This part fixes the rear end of a hollow 20 mm steel shaft to the rear chassis of a telescoping robot, outside a 3 mm sheet wall. One sits on the left and one on the right: 40 a year.

Measure from the shaft's rear end, forward and along its axis. The wall's outer face is 16 mm inboard of the axis. Behind the wall, M5 threads wait at 7, 29 and 44 mm, all 16 mm below the axis. On the same line the wall has 5.1 mm dowel holes at 18 and 54 mm. The fixed guide comes to within 63 mm when the chassis is short. A gear case below reaches up to 26 mm under the axis. A cover leaves 17 mm outboard and 18 mm above.

In a turn on the spot the rear wheels push 180 N sideways through each shaft. Its free length is 243 mm, so up to 22 N·m reaches this part. The shaft must never work loose, and the joint sees rain.

With 63 mm available I take 60, because a long grip suits the bending moment. The shaft goes right through a reamed 20 mm bore and is bonded with retaining compound. A split clamp would need a slit and pinch screws in a section that has only 3 mm above the bore.

The block is sawn from 6061-T6 bar, 32 wide and 38 high, and ends 25 mm below the axis, just over the gear case. Three M5 screws go through to the waiting threads. The outer two are 37 mm apart, so 22 N·m pulls about 600 N on a screw, which an M5 carries easily.

The side push runs along the screws, but weight that comes and goes on stairs could make them creep up and down in their clearance holes. Two 5 mm dowels at 18 and 54 mm, tight in the block, leave it only 0.1 mm of play in the wall. The screw holes are counterbored 8 mm deep from both faces, and the block therefore fits either side of the robot.

CAD program (build123d, mm):

```python
"""Arm block. Counterbored from both faces, so that one piece serves both sides.

The shaft's axis lies at x = 0 and z = 298, and its rear end at y = 418; y runs rearward, z up.
"""

from build123d import *

WHEELBASE = 360
CLEAR = {3: 3.4, 4: 4.5, 5: 5.5, 6: 6.6, 8: 9}
MOUNT_COUNTERBORE = 9.5
DOWEL_SEAT = 4.98
TUB_T = 3
TUB_X = 167
END_WALL_Y = 62
CORNER_BAR = 16
ARM_D = 20
ARM_X = 183
ARM_Y = (-88, 418)
ARM_Z = 298
GUIDE_SCREW_Z = 282
ARM_BLOCK_Y, ARM_BLOCK_Z, ARM_BLOCK_SCREWS, ARM_BLOCK_DOWELS, ARM_BLOCK_SINK = (358, ARM_Y[1]), (273, 311), (374, 389), (364, 400), 8
CUT = Mode.SUBTRACT
SIDES = {"left": 1, "right": -1}


def at_x(x):
    """The plane across x; its sketch has y and z."""
    return Plane.YZ.offset(x)


def at_y(y):
    """The plane across y; its sketch has x and z, and it looks toward -y."""
    return Plane.XZ.offset(-y)


def block(xs, ys, zs, mode=Mode.ADD):
    with Locations((sum(xs) / 2, sum(ys) / 2, sum(zs) / 2)):
        Box(*(abs(b - a) for a, b in (xs, ys, zs)), mode=mode)


def studs(plane, spots, d, length, mode=Mode.ADD):
    with BuildSketch(plane) as sketch:
        with Locations(*spots):
            Circle(d / 2)
    extrude(sketch.sketch, amount=length, dir=plane.z_dir, mode=mode)


def holes(plane, spots, d, depth):
    studs(plane, spots, d, depth, CUT)


CORNER_Y = END_WALL_Y - TUB_T - CORNER_BAR / 2
ARM_BLOCK_HOLES = [(y, GUIDE_SCREW_Z) for y in (*ARM_BLOCK_SCREWS, WHEELBASE + CORNER_Y)]

half = ARM_X - TUB_X
with BuildPart() as holder:
    block((-half, half), ARM_BLOCK_Y, ARM_BLOCK_Z)
    holes(at_y(ARM_BLOCK_Y[1]), [(0, ARM_Z)], ARM_D, ARM_BLOCK_Y[1] - ARM_BLOCK_Y[0])  # H7; the arm is bonded in with retaining compound
    holes(at_x(-half), ARM_BLOCK_HOLES, CLEAR[5], 2 * half)
    for s in SIDES.values():
        holes(at_x(s * half), ARM_BLOCK_HOLES, MOUNT_COUNTERBORE, -s * ARM_BLOCK_SINK)
    holes(at_x(-half), [(y, GUIDE_SCREW_Z) for y in ARM_BLOCK_DOWELS], DOWEL_SEAT, 2 * half)

result = holder.part
```
